Between the hydraulic head of a riveting gun and its nosepiece we need a housing that encloses the jaws and carries the riveting force back. Everything is on the nose axis, measured forward from the head's front face.

The head ends in an M26 × 1 thread, 6 mm long; a clamp sits 8 mm behind the face. An 18 mm jaw guide works inside; its front is at 56.5 mm and moves 21 mm back. The nosepiece screws in with M10 × 1, and its 11 mm hexagon seats at 62.5 mm. It has a 6 mm tail.

The nosepiece pushes back with 8.5 kN, 10 kN at the highest air pressure.

Keep within 16 mm of the axis from 34 mm forward, and within 13 mm from 58 mm, where rivet-feeding fingers park; each can be pushed 7 mm further out by hand, to let the housing past. A fixed plate runs along one side, 25 mm from the axis. Fitters take the housing off to change jaws, so an ordinary spanner must fit. Yearly need: 600.

The part is a tube in compression that is often unscrewed, so it is turned from 42CrMo4 and blackened.

The jaw guide sets the bore at 19 mm, half a millimetre clear all round. The outside is 21.8 mm, well inside the feeding fingers' limit. That wall carries 10,000 / 90 = 111 MPa.

At the back the housing widens to 30 mm over the M26 thread. A relief lets its inner shoulder seat on the head's face, so force goes through the faces. Its rear edge stops 0.3 mm short of the clamp, so it cannot land there first.

A 22 mm hexagon, 7 mm long, sits just ahead of the thread, against the 30 mm rear end. A 22 mm spanner is 8 to 10 mm thick, so it reaches 1 to 3 mm over the body ahead. That is why the body is 21.8 mm: at 22.5 mm it would make the hexagon a slot only 7 mm wide, and an ordinary spanner would not fit.

The front closes in a cone, inside and out, to an M10 × 1 thread 5 mm long. The most loaded spot is the seat under the nosepiece's hexagon: about 26 mm², or 380 MPa at 10 kN. That is a reason for alloy steel.

The model, in CadQuery:

```python
"""Nose housing. Z runs forward along the nose axis; the head's front face is at z = 38."""

import math
import cadquery as cq

HEAD_FRONT = 38
NOSE_THREAD = 26
FRONT_CLAMP_U = 22
CLAMP_T = 8
NOSE_D = 21.8  # less than the hexagon, so that a spanner can reach over it
NOSE_CONE_U = 94
NOSE_FRONT = 100.5
NOSE_AF, NOSE_HEXAGON = 22, (40, 47)  # a spanner of this size swings clear of the fixed plate
NOSE_BACK = FRONT_CLAMP_U + CLAMP_T + 0.3

# corners as (radius, z)
outer = [
    (14.5, NOSE_BACK),
    (15, NOSE_BACK + 0.5),
    (15, NOSE_HEXAGON[0] - 0.5),
    (14.5, NOSE_HEXAGON[0]),
    (12.5, NOSE_HEXAGON[0]),
    (12.5, NOSE_HEXAGON[1] - 0.5),
    (12, NOSE_HEXAGON[1]),
    (NOSE_D / 2, NOSE_HEXAGON[1]),
    (NOSE_D / 2, NOSE_CONE_U),
    (7.2, NOSE_FRONT),
]
inner = [
    (NOSE_THREAD / 2, NOSE_BACK),
    (NOSE_THREAD / 2, HEAD_FRONT - 1.5),
    (NOSE_THREAD / 2 + 0.2, HEAD_FRONT - 1.5),
    (NOSE_THREAD / 2 + 0.2, HEAD_FRONT),
    (9.5, HEAD_FRONT),
    (9.5, 92.5),
    (7, 95.5),
    (5, 95.5),
    (5, NOSE_FRONT),
]

nose = cq.Workplane("XZ").polyline(outer + inner[::-1]).close().revolve(360, (0, 0), (0, 1))

# The room around the spanner flats, two of which face +y and -y
flats = (
    cq.Workplane("XY", origin=(0, 0, NOSE_HEXAGON[0]))
    .circle(20)
    .polygon(6, NOSE_AF / math.cos(math.radians(30)))
    .extrude(NOSE_HEXAGON[1] - NOSE_HEXAGON[0])
)

result = nose.cut(flats)
```
